A drill chuck needs a removable shank to hold it in the machine spindle.

Requirements, measured from the Morse gauge line:
- Machine end: Morse 2 with tang to DIN 228 B, 17.780 mm at the line, 75 mm long behind it and 5 mm ahead of it. A drift behind the tang ejects it.
- Chuck end: B16 socket to DIN 238, 15.733 mm at the chuck's back face, with its taper 26.5 mm deep. A moving screw comes within 27 mm of that face.
- A forked wedge must fit between chuck and shank to part them.
- The chuck should sit as close to the spindle as this allows.
- It carries 25 N m of torque and 3.5 kN of feed toward the spindle.
- Both tapers must run true to each other within 0.01 mm.
- Make 8,000 a year.

The standards fix both tapers, so what remains is the space between them and how to keep them true. I turn the part from 16MnCr5, mill the tang, case-harden, and grind both tapers between the same centre holes.

The chuck's back stands 12 mm ahead of the gauge line. Of that, 4 mm is exposed B16 taper and 3 mm a 15.3 mm neck, which together give the wedge a 7 mm gap. The neck also lets the grinding wheel run out. At 25 N m its shear stress is 16 × 25,000 / (π × 15.3³) = 36 MPa, so it is no weak point.

The B16 end stops 24 mm inside the chuck, 3 mm short of the screw. It is ground 0.02 mm over the socket's size so that it wedges firmly when pushed home.

The model, in CadQuery:

```python
"""Arbor, lying on Z with its tang at the far end. Z starts at the chuck's front face: the chuck's back face is at 103.5 (BODY_END), the Morse gauge line at 115.5 (MT2_Z)."""

from math import radians, sqrt, tan
import cadquery as cq

LEAD_IN = 0.6
DRILL_POINT = 118
COLLAR_END = 101.5
BODY_END = COLLAR_END + 2
TAPER = 0.04995
B16_D, B16_L, B16_EDGE, B16_OUT = 15.733, 24, 1.5, 4
B16_GRIP = 0.02  # interference when seated
WAIST_D, WAIST_L, WAIST_RISE = 15.3, 3, 1.5
MT2_D, MT2_OUT, MT2_L, MT2_EDGE = 17.780, 5, 75, 0.6
TANG_D, TANG_T, TANG_L, TANG_ROOT, TANG_EDGE = 13.5, 6.3, 16, 6, 1.6
CENTRE_D, CENTRE_ANGLE, PILOT_D, PILOT_L = 3.35, 60, 1.6, 3  # centre holes, DIN 332 A
ARBOR_Z, WAIST_Z = BODY_END - B16_L, BODY_END + B16_OUT
MT2_Z = WAIST_Z + WAIST_L + MT2_OUT
ARBOR_END = MT2_Z + MT2_L
TANG_Z = ARBOR_END - TANG_L
TANG_RUN = sqrt(TANG_ROOT**2 - (TANG_ROOT - (TANG_D - TANG_T) / 2) ** 2)


def b16_r(z, grip=0):
    return (B16_D + grip + (z - BODY_END) * TAPER) / 2


def mt2_r(z):
    return (MT2_D - (z - MT2_Z) * TAPER) / 2


rise = WAIST_Z + WAIST_L + WAIST_RISE
sink = (CENTRE_D - PILOT_D) / 2 / tan(radians(CENTRE_ANGLE / 2))  # depth of the centre hole's countersink
point = PILOT_L + PILOT_D / 2 / tan(radians(DRILL_POINT / 2))  # depth of the pilot's tip

profile = [
    (0, ARBOR_Z + point),
    (PILOT_D / 2, ARBOR_Z + PILOT_L),
    (PILOT_D / 2, ARBOR_Z + sink),
    (CENTRE_D / 2, ARBOR_Z),
    (b16_r(ARBOR_Z, B16_GRIP), ARBOR_Z),
    (b16_r(WAIST_Z, B16_GRIP), WAIST_Z),
    (WAIST_D / 2, WAIST_Z + LEAD_IN),
    (WAIST_D / 2, WAIST_Z + WAIST_L),
    (mt2_r(rise), rise),
    (mt2_r(TANG_Z - MT2_EDGE), TANG_Z - MT2_EDGE),
    (TANG_D / 2, TANG_Z),
    (TANG_D / 2, ARBOR_END),
    (CENTRE_D / 2, ARBOR_END),
    (PILOT_D / 2, ARBOR_END - sink),
    (PILOT_D / 2, ARBOR_END - PILOT_L),
    (0, ARBOR_END - point),
]
half = (
    cq.Sketch()
    .polygon(profile + profile[:1])
    .vertices(cq.selectors.NearestToPointSelector((b16_r(ARBOR_Z, B16_GRIP), ARBOR_Z, 0)))
    .chamfer(B16_EDGE)
    .reset()
    .vertices(cq.selectors.NearestToPointSelector((TANG_D / 2, ARBOR_END, 0)))
    .fillet(TANG_EDGE)
    .reset()
)
arbor = cq.Workplane("XZ").placeSketch(half).revolve(360, (0, 0, 0), (0, 1, 0))

# the tang's flats
flat = (
    cq.Workplane("XY")
    .box(2 * TANG_D, 2 * TANG_L, 2 * TANG_L, centered=(True, False, False))
    .edges("|X")
    .fillet(TANG_ROOT)
    .translate((0, TANG_T / 2, TANG_Z + TANG_RUN - TANG_ROOT))
)
arbor = arbor.cut(flat).cut(flat.mirror("XZ"))

result = arbor
```
